Five small blades hang under a robotic mower's disc and swing freely, so 40,000 are fitted new each year, plus spares.

Each turns on a shoulder screw 5.5 mm in diameter, with a gap of 1.4 mm between the disc's insert and the 10 mm screw head. The pivot is 123 mm from the disc's axis. The disc turns at 3,000 rpm, in either direction. The tips should sweep at least 290 mm and must stay inside a guard whose teeth begin at a radius of 157.6 mm. The disc's rim is at 134 mm.

On hitting a stone or root the blade must fold back rather than break. It cuts wet grass daily, and the owner changes it with one tool.

Light blades strike less hard than heavy ones and fold back easily, so I use thin strip: 35 × 18 × 0.61 mm, about 2.6 g. Their tips still run at 47 m/s and cut a finger or toe deeply, so the guard is needed all the same. The hole lies 8 mm from one end, which puts the tip 27 mm from the pivot. The sweep is 2 × (123 + 27) = 300 mm. A blade that has swung some 18° puts a corner furthest out, at 123 + 28.3 = 151.3 mm, which leaves about 6 mm to the guard's teeth.

At 3,000 rpm each blade pulls outward with about 34 N. On the 5.5 mm shoulder that is only some 10 MPa, so this pull does not set the thickness. A stone strikes the blade far harder, and this sum does not cover it: before release, hardened blades must be run at full speed into a steel bar, and none may break. The hole is 5.8 mm, and the blade has 0.8 mm of play in its gap, so it swings even when dirty.

Both long edges are ground to 20°, so the blade cuts whichever way the disc turns. Stainless 420 resists wet grass and can be hardened, here to 52 HRC. Stamping suits the flat outline and the quantity; hardening and grinding follow.

The model, in OpenSCAD:

```openscad
// Blade. The origin lies on its pivot's axis, not the disc's, at the blade's underside;
// the tip points to +x and the bevels face up, toward the disc.

$fn = 96;

BLADE = [35, 18];
BLADE_T = 0.61;
BLADE_EYE = 8;
BLADE_BEVEL = 20;
PIVOT_D = 5.5;

BLADE_R = 0.6;
BLADE_HOLE = PIVOT_D + 0.3;
eps = 0.01;

edge = BLADE[1] / 2;
run = 2 * BLADE_T / tan(BLADE_BEVEL);

module oblong(size, r) {
    offset(r = r) offset(delta = -r) square(size, center = true);
}

module blade() {
    difference() {
        linear_extrude(BLADE_T)
            translate([BLADE[0] / 2 - BLADE_EYE, 0])
                oblong(BLADE, BLADE_R);

        translate([0, 0, -eps])
            cylinder(d = BLADE_HOLE, h = BLADE_T + 2 * eps);

        for (s = [1, -1])
            rotate([90, 0, 90])
                linear_extrude(2 * BLADE[0], center = true)
                    polygon([
                        [s * edge, 0.05],
                        [s * (edge + eps), 0.05],
                        [s * (edge + eps), 2 * BLADE_T + 0.05],
                        [s * (edge - run), 2 * BLADE_T + 0.05]
                    ]);
    }
}

blade();
```
